- 120 a year, for the forearm of an arc welding robot. The part shuts in a running toothed belt and keeps out spatter, dust and fingers.
- Datum: the wrist axis where it meets the forearm's flat side; y towards the elbow, z up, height measured outward.
- The forearm's side is a drop shape: a 50 mm radius round the wrist axis, widening to a hump, ending at y = 349 and z = 98. Its flat rim is 9 mm wide.
- Nine M4 threads, 5 mm in from the edge, near (y, z) = (−45, 0), (47, −34), (146, −6), (246, 15), (330, −9), (318, 92), (214, 81), (118, 65), (22, 50).
- Tallest moving part: a shaft head on the wrist axis, 16.2 mm high.
- Load: knocks only. The joint is bedded in sealant.

The belt needs a shallow lid with a stiff, flat edge. I sand-cast it in A356, without a core, since the hollow opens straight to the joint; 5° of draft lets the pattern out.

Height follows from the shaft head. The ceiling inside is 18 mm above the joint, so the head runs 1.8 mm clear, and a 4 mm wall makes the cover 22 mm high. A 13 mm radius softens the outer edge.

The outline meets the forearm's edge at the joint, so the two run flush. The cover's own rim is about 10 mm wide and takes the sealant and the nine M4 screws. Their heads sit 8 mm above the joint in notches open to the side, so M4 × 16 screws are long enough and no head stands proud. The joint face is milled, and so are the notches, with an 8 mm cutter, since their sides have no draft. The holes are drilled.

CAD program (build123d, mm):

```python
"""Right cover."""

import math
from collections import namedtuple
from functools import cache
from build123d import *

SHOULDER_AHEAD, SHOULDER_HEIGHT = 170, 459
LOWER_ARM = 614
ELBOW_RISE = 200
FOREARM = 640
AT_2 = Vector(0, -SHOULDER_AHEAD, SHOULDER_HEIGHT)  # origin of the lower arm
AT_3 = AT_2 + (0, 0, LOWER_ARM)  # origin of the elbow housing
AT_4 = AT_3 + (0, 0, ELBOW_RISE)
AT_5 = AT_4 + (0, -FOREARM, 0)  # origin of the forearm and the wrist
X = Vector(1, 0, 0)
Y = Vector(0, 1, 0)
CLEARANCE = {2: 2.4, 3: 3.4, 4: 4.5, 5: 5.5, 6: 6.6, 8: 9, 10: 11, 12: 13.5}
COUNTERBORE = {3: 6.5, 4: 8, 5: 10, 6: 11, 8: 15, 10: 18, 12: 20}
Screws = namedtuple("Screws", "size length grip seats")


def along(way, at=(0, 0, 0), x=None):
    """A place at a point, with its z along a direction."""
    way = Vector(way).normalized()
    return Plane(Vector(at), x_dir=x or (Y if abs(way.X) > 0.99 else X - way * way.X), z_dir=way).location


def arcs(circles, inset=0):
    """An outline drawn anticlockwise round circles (u, v, r) and their tangents; a negative r is a hollow. Gives centre, radius, start and end angle of each arc."""
    circles = [(u, v, r - inset) for u, v, r in circles]
    normals = [math.atan2(b[1] - a[1], b[0] - a[0]) - math.acos((a[2] - b[2]) / math.dist(a[:2], b[:2])) for a, b in zip(circles, circles[1:] + circles[:1])]
    return [((u, v), r, a, a + ((b - a) % math.tau if r > 0 else -((a - b) % math.tau))) for (u, v, r), a, b in zip(circles, normals[-1:] + normals, normals)]


def outline(circles, inset=0):
    """The face inside such an outline."""
    if len(circles) == 1:
        return Face(Wire.make_circle(circles[0][2] - inset, Plane(circles[0][:2])))
    runs = [[(u + r * math.cos(t), v + r * math.sin(t)) for t in (a, (a + b) / 2, b)] for (u, v), r, a, b in arcs(circles, inset)]
    return Face(Wire([edge for run, after in zip(runs, runs[1:] + runs[:1]) for edge in (Edge.make_three_point_arc(*run), Edge.make_line(run[2], after[0]))]))


def mirrored(circles):
    return [(-u, v, r) for u, v, r in circles[::-1]]


def slab(plane, circles, height, draft=0, edge=0, inset=0):
    """An outline drawn out of a plane, with draft and a rounded far edge; a negative height goes the other way."""
    if height < 0:
        plane, circles = Plane(plane.origin, -plane.x_dir, -plane.z_dir), mirrored(circles)
    with BuildPart(mode=Mode.PRIVATE) as block:
        with BuildSketch(plane):
            add(outline(circles, inset))
        extrude(amount=abs(height), taper=draft)
        if edge:
            fillet(block.faces().sort_by(Axis(plane.origin, plane.z_dir))[-1].edges(), edge)
    return block.part.solid()


def sink(places, diameter, depth, above=0):
    """Plain holes or round pockets, down the z of each place."""
    add([Solid.make_cylinder(diameter / 2, depth + above, Plane(p * Pos(0, 0, -depth))) for p in places], mode=Mode.SUBTRACT)


def seats_in(screws, home):
    """The screws' seats as a piece that stands at home sees them."""
    return [home.inverse() * place for place in screws.seats]


def clear_for(screws, home, sunk=0):
    """Clearance holes, with a counterbore that rises so far above the head's seat."""
    sink(seats_in(screws, home), CLEARANCE[screws.size], screws.grip)
    if sunk:
        sink(seats_in(screws, home), COUNTERBORE[screws.size], 0, sunk)


FOREARM_SIDE = [(0, 0, 53), (238, -102, -110), (330, 6, 22), (330, 76, 22), (296, 11, 90)]
FOREARM_HALF = 76
FOREARM_RIM = 12
COVER_DEEP, COVER_EDGE, COVER_DRAFT, COVER_WALL, COVER_INSET = 22, 13, 5, 4, 3
COVER_SCREW_IN = 7.5
COVER_SCREW_SEAT = 8
COVER_NOTCH = 8
COVER_SCREW_NEAR = [(-45, 0), (46, -32), (146, -5), (246, 16), (330, -10), (318, 88), (214, 80), (118, 63), (22, 48)]
AT_COVERS = {way: Pos(AT_5 + X * way * FOREARM_HALF) for way in (1, -1)}


def on_rim(point):
    """The nearest point of the line on which the forearm covers' screws stand."""
    near = outline(FOREARM_SIDE, COVER_SCREW_IN).outer_wire().closest_points(Vertex(*point, 0))[0]
    return round(near.X, 1), round(near.Y, 1)


COVER_SCREWS = {way: Screws(4, 16, COVER_SCREW_SEAT, [along(X * way, AT_5 + (way * (FOREARM_HALF + COVER_SCREW_SEAT), *on_rim(p))) for p in COVER_SCREW_NEAR]) for way in (1, -1)}


def side(x):
    return Plane.YZ.offset(x)


@cache
def cover_blank(way):
    return slab(side(-way * 2), FOREARM_SIDE, way * (COVER_DEEP + 2), COVER_DRAFT, COVER_EDGE, COVER_INSET - 0.5)


@cache
def cover_room(way):
    return slab(side(-way * 2), FOREARM_SIDE, way * (COVER_DEEP + 2 - COVER_WALL), COVER_DRAFT, 5, FOREARM_RIM + 1)


def notches(screws, home, circles, wide):
    """The recess for each screw's head in a cover, open to its edge."""
    edge, out = outline(circles, -wide).outer_wire(), []
    for place in seats_in(screws, home):
        y, z = place.position.Y, place.position.Z
        near = edge.closest_points(Vertex(y, z, 0))[0]
        out.append([(near.X, near.Y, wide / 2), (y, z, wide / 2)])
    return out


COVER_NOTCHES = notches(COVER_SCREWS[1], AT_COVERS[1], FOREARM_SIDE, COVER_NOTCH)


def make_left_cover():
    with BuildPart() as cover:
        add(cover_blank(1))
        add(cover_room(1), mode=Mode.SUBTRACT)
        split(bisect_by=side(0))
        add([slab(side(COVER_SCREW_SEAT), notch, COVER_DEEP) for notch in COVER_NOTCHES], mode=Mode.SUBTRACT)
        clear_for(COVER_SCREWS[1], AT_COVERS[1])
    return cover.part


with BuildPart() as cover:
    add(mirror(make_left_cover(), Plane.YZ, mode=Mode.PRIVATE))

result = cover.part
```
